Design the level member that ties a driverless forklift's steered drive to its frame and carries the battery, in a dry hall, 200 a year. With x from the centreline and y rearward from the truck's front, it joins an upright wall at y = 263 and, from above, two 20 mm thick upright legs at x = ±162 from y = 232 rearward, and carries 32 mm high edge strips at x = ±366; a 205 mm bearing stands through it at (0, 190) and a 60 mm square gearbox at (-135, 190), the drive hangs from M10 screws at (0, 66) and (±111, 243), M8 screws hold the 25 kg battery at (162, 41) and (302, 41), M5 screws hold cable clips at (-110, 26) and (-110, 56.5), leads need a 30 mm way at (-198, 238), and two 20 mm cover magnets stand at (±69, 10). The wheel pushes up with 2 kN, and braking adds 1.7 kN fore and aft at the floor, 264 mm below.

Everything here meets one flat plane, so the part is a single laser-cut plate of S355, 15 mm thick, welded to the wall, legs and edge strips and powder-coated. Its front edge at y = 0 just catches the magnets.

The bearing gets a 212 mm bore, 3.5 mm clear all round. That circle would cross the rear edge, so it opens into a notch 170 mm wide. A pocket gives the gearbox 4 mm on three sides and runs into the bore, since the two overlap.

Wheel load and braking together bend the plate with about 550 N m at the rear drive screws. Some 500 mm of width is left there, so the stress is 550,000 / (500 x 15² / 6), about 30 MPa. The strip ahead of the bore is worse off. The front drive screw, 177 mm from the rear ones, loads it with 550 / 0.177, about 3.1 kN, and half of that goes to each side, whose middle lies some 235 mm away. That bends the strip with about 365 N m, where 84 mm less the 11 mm hole is left: 365,000 / (73 x 15² / 6), about 133 MPa. S355 yields at 355 MPa, so it holds, but at 10 mm the stress would be 300 MPa. The thickness is therefore for strength there as well as for stiffness, and gives the battery's M8 threads ample depth. The drive's holes are plain 11 mm, since its screws pass through from above.

The part in FreeCAD (millimetres):

```python
"""Shelf."""

import FreeCAD as App
import Part
from FreeCAD import Vector

BULK_Y = 263
SHELF_T = 15
SHELF_HALF = 366
SHELF_BORE = 212
RING_NOTCH_HALF = 85
BASE_WAY, BASE_WAY_D = (-198, 238), 30  # place and diameter of the leads' way, outside the leg
MOTOR_CABLE_D, ENCODER_CABLE_D, BASE_LEADS_D, REAR_LEAD_D, DECK_LEADS_D = 13, 5, 12, 4, 6
CLIP_OFFSET = {MOTOR_CABLE_D: 14, ENCODER_CABLE_D: 11.5, BASE_LEADS_D: 13.5, REAR_LEAD_D: 11, DECK_LEADS_D: 11.5}  # from a P-clip's cable to its screw, DIN 3016
CLIP_X = -110
CLIP_Y = {MOTOR_CABLE_D: 40, ENCODER_CABLE_D: 68}
STEER_Y = 190
DRIVE_EAR = 68
DRIVE_MOUNTS = [(0, -124), (-111, 53), (111, 53)]
MODULE = 2.5
GEAR_TEETH = 84
PINION_TEETH = 24
PINION_X = -MODULE * (GEAR_TEETH + PINION_TEETH) / 2
BATTERY_X = 232
BATTERY_D = 208
BATTERY_TAB = 28
BATTERY_HOLE_X = 70
CLEAR = {3: 3.4, 4: 4.5, 5: 5.5, 6: 6.6, 8: 9, 10: 11, 12: 13.5}
SIDES = (-1, 1)


def outline(*corners):
    """A solid of the shelf's thickness through corners (x, y), or (x, y, radius) where they are rounded."""
    points = [Vector(c[0], c[1], 0) for c in corners]
    solid = Part.Face(Part.makePolygon(points + points[:1])).extrude(Vector(0, 0, SHELF_T))
    for c in corners:
        if len(c) > 2:
            middle = Vector(c[0], c[1], SHELF_T / 2)
            edge = min(solid.Edges, key=lambda e: e.CenterOfMass.distanceToPoint(middle))
            solid = solid.makeFillet(c[2], [edge])
    return solid


def mirrored(*corners):
    """The corners of a right half, followed by those of the left."""
    return [*corners, *[(-c[0], *c[1:]) for c in reversed(corners)]]


def pierce(points, d):
    """Cylinders to cut round holes through the shelf."""
    return [Part.makeCylinder(d / 2, SHELF_T, Vector(x, y, 0)) for x, y in points]


CLIP_HOLES = [(CLIP_X, y - CLIP_OFFSET[d]) for d, y in CLIP_Y.items()]
BATTERY_FEET = [(BATTERY_X + s * BATTERY_HOLE_X, BULK_Y - BATTERY_D - BATTERY_TAB / 2) for s in SIDES]

plate = outline(*mirrored((280, 0), (335, 16, 30), (SHELF_HALF, 60, 30), (SHELF_HALF, BULK_Y), (RING_NOTCH_HALF, BULK_Y), (RING_NOTCH_HALF, STEER_Y)))

bore = pierce([(0, STEER_Y)], SHELF_BORE)[0]
bore.rotate(Vector(0, STEER_Y, 0), Vector(0, 0, 1), 90)  # the seam lies in the open notch
plate = plate.cut(bore)

# the steering gearbox stands in here
left = PINION_X - DRIVE_EAR / 2
right = left - PINION_X
low, high = STEER_Y - DRIVE_EAR / 2, STEER_Y + DRIVE_EAR / 2
plate = plate.cut(outline((left, low, 8), (right, low, 8), (right, high, 8), (left, high, 8)))

holes = pierce([BASE_WAY], BASE_WAY_D)
holes += pierce([(x, STEER_Y + y) for x, y in DRIVE_MOUNTS], CLEAR[10])
holes += pierce(BATTERY_FEET, 8)
holes += pierce(CLIP_HOLES, 5)
plate = plate.cut(holes)

result = plate.removeSplitter()
Part.show(result)
```
